Housing for a field rover's battery, out on the nose in dust, splashes and sun. Ten a year, without moulds.

Datum: centre of four M4 pillar studs, 55 (x) by 96 (y), their shoulders at z = 0; x ahead, y left. The studs stand up 6.

- Pack: 69 x 112 x 74, 1.12 kg, lifted out upward in place. It must not rattle at 3 g.
- Room: x -40 to 40.
- Two 4 mm leads run down on the pack's right and leave aft at y -55, z 22 and 36, in grommets for 8 mm holes.
- Lid: rests at z 97. Its plug, 71.6 x 120.6, reaches 12 in and carries a 2.5 mm O-ring 8.7 below the rim. Round the plug, the lid's underside has a groove reaching 1.7 out and 2.4 deep.
- Lid screws: two M3 from the left, 4 below the rim, 22 either side of the lid's centre.

Ten boxes a year can't pay for a mould, so the box is printed in PETG on its floor, open end up. The outside is 77 x 126, with 2.4 mm walls.

The pack stands on two cross sleepers over the pillars. They raise the floor to 8.4 mm there, deep enough for 7 mm holes with M4 inserts, so no screw comes through to the cells. Two ribs behind the pack and two on its right locate it. The right-hand ribs are 8.5 deep, which leaves a channel for the leads. On the left 0.7 mm is free, so that the pack drops in, and in front 1.5 mm remains for a foam pad. It presses the pack against the rear ribs, so that friction holds it sideways and upward too.

A long thin wall would bow outward under the O-ring and lose the seal. A tongue on the rim, 1.2 wide and 2 high, stands in the lid's groove and holds the wall in. Its inner edge is chamfered to lead the O-ring in. On its way down the O-ring also slides over the two screw holes in the left wall. Sharp inner edges there could nick it, so both have a 0.5 mm chamfer. It ends 6.2 below the rim, clear of the O-ring's seat.

The lead holes have flat seats inside, because they lie near the rounded corner.

The model, in CadQuery:

```python
"""Battery box. The pack stands on two sleepers, against ribs behind it and on its right.

Here x starts at the box's rear face, 37.5 behind the centre of the studs; y and z are the brief's.
PILLARS are given in the rover's own x, in which that face lies at BOX_X.
"""

import math

import cadquery as cq

CLEAR = {2.5: 2.8, 3: 3.4, 4: 4.5, 5: 5.5, 6: 6.6}
INSERT_GROWTH = 1
LEAD_IN = 0.5
SHEET = 2
GROMMETS = {"Can grommet": (18, 14, 3, 22, 1.5, 4), "Plate grommet": (12, 8, SHEET, 16, 2, 3), "Box grommet": (8, 5, 2.4, 11, 1.5, 4)}  # hole, bore, panel, flange, its thickness, cable
BOX = (77, 126, 102)
BOX_X = 156
BOX_WALL = 2.4
BOX_LID_T = 5
BOX_CORNER = 3.5
PILLARS = [(x, y) for x in (166, 221) for y in (-48, 48)]
BATTERY, BOX_FOAM = (69, 112, 74), (100, 60, 1.5)  # twenty-four 18650 cells; the pad in front of them, squeezed from 2
BOX_ROOM, BOX_RIM = (BOX[0] - 2 * BOX_WALL, BOX[1] - 2 * BOX_WALL), BOX[2] - BOX_LID_T
BOX_ROOM_R, BOX_SLEEPER, BOX_RIB, CELL_PLAY = 4, (10, 8.4), 3, 0.7
PACK_AT = (BOX[0] - BOX_WALL - BOX_FOAM[2] - BATTERY[0] / 2, (BOX_ROOM[1] - BATTERY[1]) / 2 - CELL_PLAY, BOX_SLEEPER[1])  # the leads run down on its right
BOX_TONGUE = (1.2, 2)
BOX_MOUTH = (LEAD_IN, 1.2)  # the lead-in for the O-ring: width, depth
BOX_SCREWS = [(BOX[0] / 2 + i * 22, BOX_RIM - 4) for i in (-1, 1)]  # x, z, in the left wall
BOX_PORTS = [(-55, 36), (-55, 22)]


def rounded(size, radius, z=0, at=(0, 0), inset=0):
    """A rectangle with round corners at a height, drawn in by inset all round."""
    shape = cq.Sketch().rect(size[0] - 2 * inset, size[1] - 2 * inset).vertices().fillet(radius - inset)
    return cq.Workplane("XY", origin=(at[0], at[1], z)).placeSketch(shape)


def discs(points, d, plane="XY", offset=0):
    """Circles on a plane, for a pattern of holes or bosses."""
    return cq.Workplane(plane).workplane(offset=offset).pushPoints(points).circle(d / 2)


def block(x, y, z):
    """A box between the given limits."""
    return cq.Workplane("XY").box(x[1] - x[0], y[1] - y[0], z[1] - z[0], centered=False).translate((x[0], y[0], z[0]))


depth, width, height = BOX
middle, y = (depth / 2, 0), BOX_ROOM[1] / 2
ribs = (BOX_WALL, PACK_AT[2] + BATTERY[2] - 5)
top = BOX_RIM + BOX_TONGUE[1]

box = rounded(BOX, BOX_CORNER, 0, middle).extrude(BOX_RIM).faces("<Z").edges().chamfer(0.4)
box = box.union(rounded(BOX_ROOM, BOX_ROOM_R, BOX_RIM, middle, -BOX_TONGUE[0]).extrude(BOX_TONGUE[1]))
box = box.cut(rounded(BOX_ROOM, BOX_ROOM_R, BOX_WALL, middle).extrude(height))
flare = math.degrees(math.atan2(*BOX_MOUTH))
box = box.cut(rounded(BOX_ROOM, BOX_ROOM_R, top - BOX_MOUTH[1], middle).extrude(BOX_MOUTH[1], taper=-flare))

for x in sorted({px - BOX_X for px, py in PILLARS}):
    box = box.union(block((x - BOX_SLEEPER[0] / 2, x + BOX_SLEEPER[0] / 2), (-y - 1, y + 1), (BOX_WALL, BOX_SLEEPER[1])))
for j in (-1, 1):
    box = box.union(block((BOX_WALL, PACK_AT[0] - BATTERY[0] / 2), (j * 35 - BOX_RIB / 2, j * 35 + BOX_RIB / 2), ribs))
for x in (48, 65):
    box = box.union(block((x - BOX_RIB / 2, x + BOX_RIB / 2), (-y, PACK_AT[1] - BATTERY[1] / 2), ribs))

box = box.cut(discs([(px - BOX_X, py) for px, py in PILLARS], 4 + INSERT_GROWTH).extrude(7))
box = box.cut(discs(BOX_SCREWS, CLEAR[3], "XZ").extrude(-width))
screw_z = BOX_SCREWS[0][1]
box = box.edges(
    cq.selectors.BoxSelector((0, y - 0.01, screw_z - 1), (depth, y + 0.01, screw_z + 1))
).chamfer(LEAD_IN)  # the O-ring slides over these holes

hole, flange = GROMMETS["Box grommet"][0], GROMMETS["Box grommet"][3]
box = box.cut(discs(BOX_PORTS, hole, "YZ").extrude(BOX_WALL))
box = box.cut(discs(BOX_PORTS, flange + 0.1, "YZ", BOX_WALL).extrude(BOX_ROOM_R))  # flat seats in the corner

result = box
```
